Please design the fixed core of a drone motor, 12,000 a year. Heights are in mm from the arm that it stands on.

- Arm: four M3 screws on a 19 circle come up from below and reach height 4.5.
- Stator: bore 13, from 6.6 to 13.6, bonded on. A 1 mm pin at radius 7.05 clocks it.
- Bearings: two of 4 x 11 x 4, the lower one's bottom face at 2.4, the upper one's top face at 13.8. Their inner rings are 6 across. Below them a screw head 4.7 across turns with the shaft.
- Coils: down to 5.1, from radius 8.5 outward.
- Spinning bell: its lower edge is at 5.0, with a bore of 30.4.

The rotor pulls up with 25.5 N, through the lower bearing. The reaction torque is 0.38 N m at most. Air must get past to the copper.

Both bearings must line up, so their seats are bored in one chucking, from 7075-T6 bar. They are 10.99 for a light press. Between them a shoulder of 9.6 bore runs from height 6.4 to 9.8. The rotor's lift pushes the lower bearing up against it, so the press fit carries none of that pull.

The stator leaves little room outside. The tube is 12.96, which gives the adhesive 0.02 a side in the 13 bore and leaves a wall just under 1 mm round the upper bearing. That thin wall is why I want the stronger alloy. Below, a 15.9 collar gives the stator its seat at 6.6, and a 1.05 hole in it takes the pin.

The foot is 4.5 high, so the screws end flush and can't touch a coil, and its top lies 0.5 below the bell's edge. It is milled to a 17 circle with four lugs, each 5.6 wide, tapped M3. Air passes between the lugs.

The model, in build123d:

```python
"""Motor base."""

from math import sqrt
from build123d import *

M3 = 3
FOOT_PCD, FOOT_H, FOOT_D, LUG_W, LUG_R = 19, 4.5, 17, 5.6, 13
BEARING_D = 11
BEARING_W = 4
BEARING_SEAT = BEARING_D - 0.01
Z_LOW_BEARING, TUBE_TOP, TUBE_D, SEAT_D, SHOULDER_D = 2.4, 13.8, 12.96, 15.9, 9.6
Z_HIGH_BEARING = TUBE_TOP - BEARING_W
Z_STATOR = 6.6
KEY_AT = 7.05
KEY_HOLE = 1.05
LEAD_IN = 0.3
ROTORS = [("front left", 1, 1, -55), ("front right", 1, -1, -18), ("rear right", -1, -1, -11), ("rear left", -1, 1, -8)]  # only the two signs in each row are used here: they place the four screw holes


def four(x, y):
    return [(sx * x, sy * y) for _, sx, sy, _ in ROTORS]


def section(points):
    """Half a turned section, as radius and height."""
    with BuildSketch(Plane.XZ) as shape:
        with BuildLine():
            Polyline(*points, close=True)
        make_face()
    return shape.sketch


FOOT_SCREWS = four(FOOT_PCD / sqrt(8), FOOT_PCD / sqrt(8))


def base_bore():
    r, shoulder = BEARING_SEAT / 2, SHOULDER_D / 2
    return [(r + LEAD_IN, TUBE_TOP), (r, TUBE_TOP - LEAD_IN), (r, Z_HIGH_BEARING), (shoulder, Z_HIGH_BEARING),
            (shoulder, Z_LOW_BEARING + BEARING_W), (r, Z_LOW_BEARING + BEARING_W), (r, LEAD_IN), (r + LEAD_IN, 0)]


def base_outside():
    return [(LUG_R, 0), (LUG_R, FOOT_H), (SEAT_D / 2, FOOT_H), (SEAT_D / 2, Z_STATOR), (TUBE_D / 2, Z_STATOR), (TUBE_D / 2, TUBE_TOP - LEAD_IN), (TUBE_D / 2 - LEAD_IN, TUBE_TOP)]


def base_foot():
    with BuildSketch() as foot:
        Circle(FOOT_D / 2)
        with PolarLocations(0, 2, 45, 180):
            SlotOverall(2 * LUG_R - 0.4, LUG_W)
        fillet([v for v in foot.vertices() if abs(Vector(v).length - FOOT_D / 2) < 0.01 and min(abs(v.X), abs(v.Y)) > 1], 2.6)
    return foot.sketch


with BuildPart() as base:
    revolve(section([*base_outside(), *base_bore()]), Axis.Z)
    with BuildSketch():
        Circle(LUG_R + 1)
        add(base_foot(), mode=Mode.SUBTRACT)
    extrude(amount=FOOT_H, mode=Mode.SUBTRACT)
    with Locations(*FOOT_SCREWS):
        Hole(M3 / 2)
    with Locations((KEY_AT, 0)):
        Hole(KEY_HOLE / 2)

result = base.part
```
